Please design the horizontal deck of a small underwater vehicle. It joins two side plates 220 mm apart and must add almost no weight in water. We need 60 a year.

Datum: centreline x = 0, vehicle mid-length y = 0, aft positive. Stay between y = -64 and 265.
- Plates: M5 screws at y = 8, 125, 232.
- Vertical thruster, 95 mm across, passes at (0, 52).
- Thruster mounts below, M5 from above: (±59, 77 and 107), (-27 and 3, -18), (0, 109 and 133). Each thruster pushes up to 42 N.
- Electronics housing across y = 170: 152 mm long, axis 41 mm above the deck's top, feet 47 mm below the axis. M5 at (±92, 163 and 177).
- A foam block lies flat on top, M6 at (±42, -18), (±66, 92). Another hangs below, M5 at (±70, 226).
- Tether fitting on top, M5 from below at (±18, 252.5).
- 5 mm leads descend at x = ±98, y = 30 to 100, and at (-98, -33). Their moulded plugs, 17 mm across the sleeve, must pass the deck too.

The deck must be nearly weightless in water and hold many screws, so I rout it from 12.7 mm HDPE, which is slightly lighter than water. One sheet thickness takes M5 threads in its edges, 19 mm deep to make up for the soft plastic.

The thruster well is 98 mm across, leaving 1.5 mm all round. A recess of 158 x 60 mm, 6 mm deep, brings the housing's feet to their height and leaves 6.7 mm of sheet. The housing's own screws stand outside it in full thickness.

Screws for the thruster mounts sit in counterbores 3.5 mm deep, so their 2.75 mm heads stay under the foam. That leaves 9.2 mm of plastic below each head. Foam and housing screws go into threads cut right through the sheet, so no nuts are needed.

Slots 18 mm wide pass the leads and their 17 mm plugs: 98 mm long on each side, and a short one of 30 mm forward to starboard.

The part in CadQuery (millimetres):

```python
"""Deck."""

import cadquery as cq

PITCH = {2: 0.4, 3: 0.5, 4: 0.7, 5: 0.8, 6: 1, 8: 1.25}
CLEAR = {2: 2.4, 3: 3.4, 4: 4.5, 5: 5.5, 6: 6.6}
SIDES = (-1, 1)  # starboard, port
SHEET = 12.7
INSIDE = 110
DECK_FRONT = -62
DECK_REAR = 262
DECK_SCREWS, DECK_SINK, DECK_POCKET = (8, 125, 232), 3.5, 6
FITTING_T = 19.05
FITTING_SCREW = 18
FLOAT_BOLTS = [(-42, -18), (42, -18), (-66, 92), (66, 92)]
WELL_Y = 52
WELL_D = 98
STERN_FLOAT_BOLTS = [(-70, 226), (70, 226)]
THRUSTER_X = 59
THRUSTER_Y = 154
LATERAL_X = 50
LATERAL_Y = -18
SADDLE_Z = -62
SADDLE_SCREW = 15
BRIDGE_SCREWS = (57, 81)
POD_Y = 170
POD_L = 128
LID_T = 12
CLEAT_SCREW = 7
CLEAT_OUT = 16


def tap_drill(d, depth, pitch=None):
    """Size and depth of the hole that is drilled for a blind thread."""
    pitch = pitch or PITCH[d]
    return round(d - pitch + 0.02, 1), depth + 2 * pitch


def tapped(d, depth, pitch=None):
    """The room of a blind tapped hole under z = 0, with its drill's point."""
    core, deep = tap_drill(d, depth, pitch)
    return (
        cq.Workplane("XZ")
        .polyline([
            (0, 1), (d / 2, 1), (d / 2, -depth), (core / 2, -depth), (core / 2, -deep), (0, -deep - 0.3 * core),
        ])
        .close()
        .revolve(360, (0, 0, 0), (0, 1, 0))
    )


SADDLE_HOLES = [(s * THRUSTER_X, THRUSTER_Y + SADDLE_Z + t * SADDLE_SCREW) for s in SIDES for t in SIDES]
SADDLE_HOLES += [(LATERAL_X + SADDLE_Z + t * SADDLE_SCREW, LATERAL_Y) for t in SIDES]
BRIDGE_HOLES = [(0, WELL_Y + y) for y in BRIDGE_SCREWS]
POD_HOLES = [(s * (POD_L / 2 + LID_T + CLEAT_OUT), POD_Y + t * CLEAT_SCREW) for s in SIDES for t in SIDES]
FITTING_HOLES = [(s * FITTING_SCREW, DECK_REAR - FITTING_T / 2) for s in SIDES]

deck = (
    cq.Workplane("XY", origin=(0, DECK_FRONT, 0))
    .box(2 * INSIDE, DECK_REAR - DECK_FRONT, SHEET, centered=(True, False, False))
    .edges("|Z and <Y").fillet(3)
    .edges("|Z and >Y").fillet(16)
    .faces(">Z").workplane(origin=(0, 0, 0))
    .pushPoints([(0, WELL_Y)]).hole(WELL_D)
    .faces(">Z").workplane(origin=(0, 0, 0))
    .pushPoints([(s * 95, 63) for s in SIDES]).slot2D(98, 18, 90).cutThruAll()  # ways for the leads
    .faces(">Z").workplane(origin=(0, 0, 0))
    .pushPoints([(-95, -33)]).slot2D(30, 18, 90).cutThruAll()
)

# bed of the electronics housing
bed = cq.Sketch().rect(POD_L + 2 * LID_T + 6, 60).vertices().fillet(8)
deck = deck.faces(">Z").workplane(origin=(0, POD_Y, 0)).placeSketch(bed).cutBlind(-DECK_POCKET)

deck = (
    deck.faces(">Z").workplane(origin=(0, 0, 0))
    .pushPoints(SADDLE_HOLES + BRIDGE_HOLES)
    .cboreHole(CLEAR[5], 11, DECK_SINK)
)
for size, spots in ((5, POD_HOLES + STERN_FLOAT_BOLTS), (CLEAR[5], FITTING_HOLES), (6, FLOAT_BOLTS)):
    deck = deck.faces(">Z").workplane(origin=(0, 0, 0)).pushPoints(spots).hole(size)

screw_hole = tapped(5, 19).val()
for s in SIDES:
    for y in DECK_SCREWS:
        side = cq.Plane(origin=(s * INSIDE, y, SHEET / 2), xDir=(0, 1, 0), normal=(s, 0, 0))
        deck = deck.cut(cq.Workplane(obj=screw_hole.moved(cq.Location(side))))

result = deck
```
